- Inner half of a gripper's ring nozzle; also holds the centre spacer. Top of the shim under it: z = 0.
- Housing: M8 x 0.5 thread from z -0.7 to -9.7, supply port below; 14 mm H7 bore to z 1.7; 30 mm chamber, its mouth radius 4 mm, centred 19 mm off the axis at z 6.7; face at z 10.7.
- Slot to that mouth: 0.05 mm. Air comes from the port or the chamber, up to 6 bar.
- Spacer: 15.9 mm across, 4.6 mm high, crown at z 11.1. Four ribs reach 16.25 mm, from 0.8 to 3.4 mm over its foot. A moulding stub up to 0.5 mm long may stand under it, 3.05 mm off centre, at any angle.
- The workpiece lies at z 11.1 and may sag 0.2 mm.
- It must come out for setting the slot.
- 0 to 60 °C; 2,000 a year.

Slot accuracy depends on the lip running true to the shoulder and pilot, so I turn all three in one chucking, in 6061-T6, and anodise afterwards.

The lip is 35.5 mm across, where the mouth slopes 18°. Its underside curves on 6 mm against the mouth's 4 mm, so the passage narrows steadily. The top stands at z = 10.8, leaving 0.3 mm for sag.

The 5 mm stem bore has 3.5 times the slot's area, as have the four 2.5 mm cross holes together. Clamped with 1,560 N against 594 N of air, the thread relief sees 70 MPa.

The spacer's pocket is 16 mm across with its floor at z = 6.5. Near the floor it widens by 0.1 mm all round, so the ribs spring out and catch. A groove 0.7 mm deep clears the stub at any angle and leaves 0.95 mm over the cross holes. Two blind holes 22 mm apart take a pin spanner.

The part in CadQuery (millimetres):

```python
"""Core. The mushroom that turns the air outward; the origin is the middle of its shoulder."""

from math import asin, cos, radians, sin, tan
import cadquery as cq

LEAD_IN = 0.3
ROOT_R = 0.4
DRILL_POINT = 140
HEIGHT = 30
CHAMBER_D = 30
CHAMBER_DEPTH = 9
MOUTH_R = 4  # runs on past the lip, which so lies sunk in it
PILOT_D = 14  # H7/g6
PILOT_PLAY = 0.02
SEAT_Z = 19
STEM_D = 8
STEM_L = 10
STEM_CHAMFER = 0.4
RELIEF_D = 7.3
RELIEF_W = 1.5
SHIM_T = 0.3  # stocked from 0.28 to 0.34 in steps of 0.01; the coat on mouth and lip takes one step
CORE_D = 35.5
SLOT = 0.05  # 5.6 mm2 all round: choked at 1 bar it passes 110 l/min
CORE_PROUD = 0.1  # over the body's face, which leaves 0.3 for a thin workpiece to sag
LIP_R = 6  # more than the mouth's radius, so the way narrows evenly to the slot
LIP_EDGE_R = 0.1
CONE_FOOT_D = 15
CONE_TOP_D = 28
CONE_GAP = 0.4  # over the chamber's floor
FEED_D = 5  # bore of the stem, 3.5 times the slot's area
FEED_DEPTH = 14.5
CROSS_COUNT = 4  # holes from that bore into the chamber, of the same area in all
CROSS_D = 2.5
CROSS_Z = 3.6  # over the shoulder
CROSS_ANGLE = 45  # from the spanner holes
POCKET_ROOT_R = 0.2
UNDERCUT_DEPTH = 0.1  # in the pocket's wall: the ring's ribs spring out into it and stay caught when heat has eased their grip
UNDERCUT_H = 1.8  # over the pocket's floor
UNDERCUT_RAMP = 0.3  # lets a worn ring be pulled out
SPANNER_COUNT = 2
SPANNER_D = 4.2
SPANNER_SPAN = 22
SPANNER_DEPTH = 2.5
SPANNER_MOUTH_D = 4.5
STAND_OFF = 0.4
RING_D = 16
RING_H = 4.6
SOCKET_D = 5
SLEEVE_D = 7.2
GATE_PCD = (SOCKET_D + SLEEVE_D) / 2
GATE_RELIEF_W = 2
GATE_RELIEF_DEPTH = 0.7  # the vestige stands 0.5 at most
CHAMBER_Z = HEIGHT - CHAMBER_DEPTH
CONTACT_Z = HEIGHT + STAND_OFF
RING_Z = CONTACT_Z - RING_H
SHOULDER_Z = SEAT_Z + SHIM_T
EXIT_SLOPE = asin((CHAMBER_D / 2 + MOUTH_R - CORE_D / 2) / (MOUTH_R + SLOT))
ROOT_SLOPE = asin(sin(EXIT_SLOPE) + (CORE_D - CONE_TOP_D) / 2 / LIP_R)
CONE_Z = CHAMBER_Z + CONE_GAP - SHOULDER_Z
LIP_Z = HEIGHT - MOUTH_R + (MOUTH_R + SLOT) * cos(EXIT_SLOPE) - SHOULDER_Z
LIP_ROOT_Z = LIP_Z - LIP_R * (cos(EXIT_SLOPE) - cos(ROOT_SLOPE))
CORE_TOP = HEIGHT + CORE_PROUD - SHOULDER_Z
POCKET_Z = RING_Z - SHOULDER_Z
PILOT_R = (PILOT_D - PILOT_PLAY) / 2
UNDERCUT_R = RING_D / 2 + UNDERCUT_DEPTH


def point_h(d, angle=DRILL_POINT):
    """Height of a cone of that diameter and included angle."""
    return d / 2 / tan(radians(angle / 2))


def blind_hole(drill, depth, mouth):
    """A drilled hole from z = 0 downward, with its point and 90 degree countersink."""
    return (
        cq.Workplane("XZ")
        .polyline([
            (0, 0),
            (mouth / 2, 0),
            (drill / 2, (drill - mouth) / 2),
            (drill / 2, -depth),
            (0, -depth - point_h(drill)),
        ])
        .close()
        .revolve(360, (0, 0, 0), (0, 1, 0))
    )


feed = blind_hole(FEED_D, FEED_DEPTH, FEED_D + 2 * LEAD_IN)
spanner_hole = blind_hole(SPANNER_D, SPANNER_DEPTH, SPANNER_MOUTH_D)

core = (
    cq.Workplane("XZ")
    # Stem, shoulder, pilot and cone
    .moveTo(0, -STEM_L)
    .lineTo(STEM_D / 2 - STEM_CHAMFER, -STEM_L)
    .lineTo(STEM_D / 2, STEM_CHAMFER - STEM_L)
    .lineTo(STEM_D / 2, 0)
    .lineTo(PILOT_R - LEAD_IN, 0)
    .lineTo(PILOT_R, LEAD_IN)
    .lineTo(PILOT_R, CONE_Z - ROOT_R)
    .radiusArc((PILOT_R + ROOT_R, CONE_Z), ROOT_R)
    .lineTo(CONE_FOOT_D / 2, CONE_Z)
    .lineTo(CONE_TOP_D / 2, LIP_ROOT_Z)
    # Lip, its edge rounded on the workpiece's side
    .radiusArc((CORE_D / 2, LIP_Z), LIP_R)
    .lineTo(CORE_D / 2, CORE_TOP - LIP_EDGE_R)
    .radiusArc((CORE_D / 2 - LIP_EDGE_R, CORE_TOP), -LIP_EDGE_R)
    .lineTo(0, CORE_TOP)
    .close()
    .revolve(360, (0, 0, 0), (0, 1, 0))
)

# Thread relief
core = core.cut(cq.Workplane("XY").circle(PILOT_D / 2).circle(RELIEF_D / 2).extrude(-RELIEF_W))

# Undercut pocket for the centre ring, and blind holes for a pin spanner
pocket = (
    cq.Workplane("XZ")
    .moveTo(0, CORE_TOP)
    .lineTo(RING_D / 2 + LEAD_IN, CORE_TOP)
    .lineTo(RING_D / 2, CORE_TOP - LEAD_IN)
    .lineTo(RING_D / 2, POCKET_Z + UNDERCUT_H + UNDERCUT_RAMP)
    .lineTo(UNDERCUT_R, POCKET_Z + UNDERCUT_H)
    .lineTo(UNDERCUT_R, POCKET_Z + POCKET_ROOT_R)
    .radiusArc((UNDERCUT_R - POCKET_ROOT_R, POCKET_Z), POCKET_ROOT_R)
    .lineTo(0, POCKET_Z)
    .close()
    .revolve(360, (0, 0, 0), (0, 1, 0))
)
core = core.cut(pocket)
core = core.cut(
    cq.Workplane("XY", origin=(0, 0, CORE_TOP))
    .polarArray(SPANNER_SPAN / 2, 0, 360, SPANNER_COUNT)
    .eachpoint(lambda loc: spanner_hole.val().moved(loc), useLocalCoordinates=True)
)

# Groove in the pocket's floor for the ring's gate vestige
core = core.cut(
    cq.Workplane("XY", origin=(0, 0, POCKET_Z))
    .circle((GATE_PCD + GATE_RELIEF_W) / 2)
    .circle((GATE_PCD - GATE_RELIEF_W) / 2)
    .extrude(-GATE_RELIEF_DEPTH)
)

# Air way from the port below the stem to the chamber
core = core.cut(feed.rotate((0, 0, 0), (1, 0, 0), 180).translate((0, 0, -STEM_L)))
cross_hole = cq.Workplane("YZ").circle(CROSS_D / 2).extrude(CONE_TOP_D / 2)
core = core.cut(
    cq.Workplane("XY", origin=(0, 0, CROSS_Z))
    .polarArray(FEED_D / 4, CROSS_ANGLE, 360, CROSS_COUNT)
    .eachpoint(lambda loc: cross_hole.val().moved(loc), useLocalCoordinates=True)
)

result = core
```
